To change direction, a pallet shuttle pushes a second set of wheels down onto the rails, and this cam does the pushing. It is keyed to a 30 mm shaft (8 mm key) and acts on a roller straight below, 32 mm in diameter and 14 mm wide, whose axis is 41 mm from the shaft's when up. The shaft turns from 0 to 320° and may overrun by 2° at either end. Seen from the shuttle's front, it turns anticlockwise, and at 0° its key points to the right. The roller must stay up until 150°, be 35 mm lower by 310° and stay there, held without torque. At most it bears 5.5 kN. The motor has to start and stop the load gently. There are 20 mm along the shaft for the cam. 600 a year.

The roller's height when up gives a base circle of 25 mm radius, and the stroke a nose of 60 mm. Both are true arcs, so the load cannot turn the shaft at either station.

The rise takes the whole 160° on offer. It climbs evenly at 0.25 mm per degree and is eased over 20° at both ends. That keeps the push within about 18° of vertical.

From nose to base the profile drops in a step. It lies 30° behind the roller's first position; even at 2° of overrun the roller stays 3 mm clear of it.

On a 14 mm line, 5.5 kN press the flank, whose radius is about 27 mm near its start, with up to about 1,200 MPa. So the cam is milled from 16MnCr5 and case-hardened. It is 20 mm wide. The keyway lies under the rising flank, where over 30 mm of steel cover it.

The part in build123d (millimetres):

```python
"""Wheel cam, as it stands at 0 degrees: Z runs along the shaft to the front, Y up, and the roller lies toward -Y."""

import math
from typing import NamedTuple
from build123d import *

KEY_W = 8
KEY_TOP = 3.3
CHANGE_STROKE = 35
LIFT_D = 30
WHEEL_CAM_R = 25
CAM_W = 20
CAM_STEP = 30
CAM_ROOT_R = 5
CAM_TIP_R = 2
CHANGE_START = 150
CHANGE_RISE = 160
CAM_EASE, CAM_ARC = 20, 10
CAM_ROLLER = dict(d=32, wide=14, stud=12, reach=25, shank=12, flange=18)  # KRV32
PITCH = {3: 0.5, 4: 0.7, 5: 0.8, 6: 1, 8: 1.25, 10: 1.5, 12: 1.5, 16: 1.5}
CLEAR = {3: 3.4, 4: 4.5, 5: 5.5, 6: 6.6, 8: 9, 10: 11}
COUNTERBORE = {5: 10, 6: 11, 8: 14, 10: 17}
SUNK_HEAD = {5: 11.2, 6: 13.44, 8: 17.92}
LEAD_IN = 0.5
DOWN = (0, 0, -1)
HIGH = (Align.CENTER, Align.CENTER, Align.MAX)


class Holes(NamedTuple):
    """A pattern of like holes. kind: drill, clear, tap, ream, bore, seat, counterbore or countersink; d is the screw's size where one goes in."""

    kind: str
    d: float
    at: list
    way: tuple
    depth: float
    through: bool = True
    sunk: float = 0


def mouths(holes):
    return [Location(Plane(p, z_dir=-Vector(holes.way))) for p in holes.at]


def drill(table):
    """Cuts a table of holes into the part that is being built."""
    for h in table.values():
        r = (CLEAR[h.d] if h.kind in ("clear", "counterbore", "countersink") else h.d) / 2
        with Locations(*mouths(h)):
            Cylinder(r, h.depth, align=HIGH, mode=Mode.SUBTRACT)
            if h.kind == "tap" and not h.through:
                Cylinder(r - PITCH[h.d] / 2, h.depth + 2 * PITCH[h.d], align=HIGH, mode=Mode.SUBTRACT)
            if h.kind == "ream" and not h.through:
                Cylinder(r - 0.1, h.depth + 1, align=HIGH, mode=Mode.SUBTRACT)
            if h.kind == "counterbore":
                Cylinder(COUNTERBORE[h.d] / 2, h.sunk, align=HIGH, mode=Mode.SUBTRACT)
            if h.kind == "countersink":
                Cone(r, SUNK_HEAD[h.d] / 2, SUNK_HEAD[h.d] / 2 - r, align=HIGH, mode=Mode.SUBTRACT)
            if h.kind in ("seat", "ream"):
                Cone(r, r + LEAD_IN, LEAD_IN, align=HIGH, mode=Mode.SUBTRACT)


def window(x0, x1, y0, y1, r):
    """A rectangle with round corners, between its limits."""
    with BuildSketch(mode=Mode.PRIVATE) as s:
        with Locations(((x0 + x1) / 2, (y0 + y1) / 2)):
            if r:
                RectangleRounded(abs(x1 - x0), abs(y1 - y0), r)
            else:
                Rectangle(abs(x1 - x0), abs(y1 - y0))
    return s.sketch


def raise_from(sketch, z0, z1, mode=Mode.ADD):
    extrude(Pos(0, 0, z0) * sketch, amount=abs(z1 - z0), dir=(0, 0, 1 if z1 > z0 else -1), mode=mode)


def pocket(sketch, z0, z1):
    raise_from(sketch, z0, z1, Mode.SUBTRACT)


def hub_keyway(d, z0, z1, wide=KEY_W):
    pocket(window(0, d / 2 + KEY_TOP, -wide / 2, wide / 2, 0), z0, z1)


def polar(r, degrees):
    return r * math.cos(math.radians(degrees)), r * math.sin(math.radians(degrees))


def cam_flank(base, first, turned, rise, stroke):
    """The point that the roller touches so many degrees into the rise: an even climb, eased in and out."""
    rate, left = stroke / (rise - CAM_EASE), rise - turned
    if turned < CAM_EASE:
        high = rate * turned**2 / (2 * CAM_EASE)
    elif left < CAM_EASE:
        high = stroke - rate * left**2 / (2 * CAM_EASE)
    else:
        high = rate * (turned - CAM_EASE / 2)
    roller = CAM_ROLLER["d"] / 2
    r, slope = base + roller + high, math.degrees(rate) * min(1, turned / CAM_EASE, left / CAM_EASE)
    return Vector(polar(r, first - turned)) - Vector(polar(roller, first - turned + math.degrees(math.atan2(slope, r))))


def cam_sketch(base, follower, start, rise, stroke):
    """Base circle until start, the rise, a dwell on the nose, and a step that lies beyond the shaft's travel."""
    nose, first = base + stroke, follower - start
    last, step = first - rise, follower - 360 + CAM_STEP
    with BuildSketch(mode=Mode.PRIVATE) as s:
        with BuildLine():
            ThreePointArc(*[polar(base, a) for a in (step + 360, (step + 360 + first) / 2, first)])
            for turned in range(0, rise, CAM_ARC):
                ThreePointArc(*[cam_flank(base, first, turned + k * CAM_ARC / 2, rise, stroke) for k in range(3)])
            ThreePointArc(*[polar(nose, a) for a in (last, (last + step) / 2, step)])
            Line(polar(nose, step), polar(base, step))
        make_face()
        fillet(s.vertices().sort_by_distance((*polar(base, step), 0))[0], CAM_ROOT_R)
        fillet(s.vertices().sort_by_distance((*polar(nose, step), 0))[0], CAM_TIP_R)
    return s.sketch


WHEEL_CAM = (WHEEL_CAM_R, -90, CHANGE_START, CHANGE_RISE, CHANGE_STROKE)
CAM_HOLES = {"bore": Holes("seat", LIFT_D, [(0, 0, CAM_W)], DOWN, CAM_W)}
law = WHEEL_CAM

with BuildPart() as cam:
    raise_from(cam_sketch(*law), 0, CAM_W)
    drill(CAM_HOLES)
    hub_keyway(LIFT_D, 0, CAM_W)

result = cam.part
```
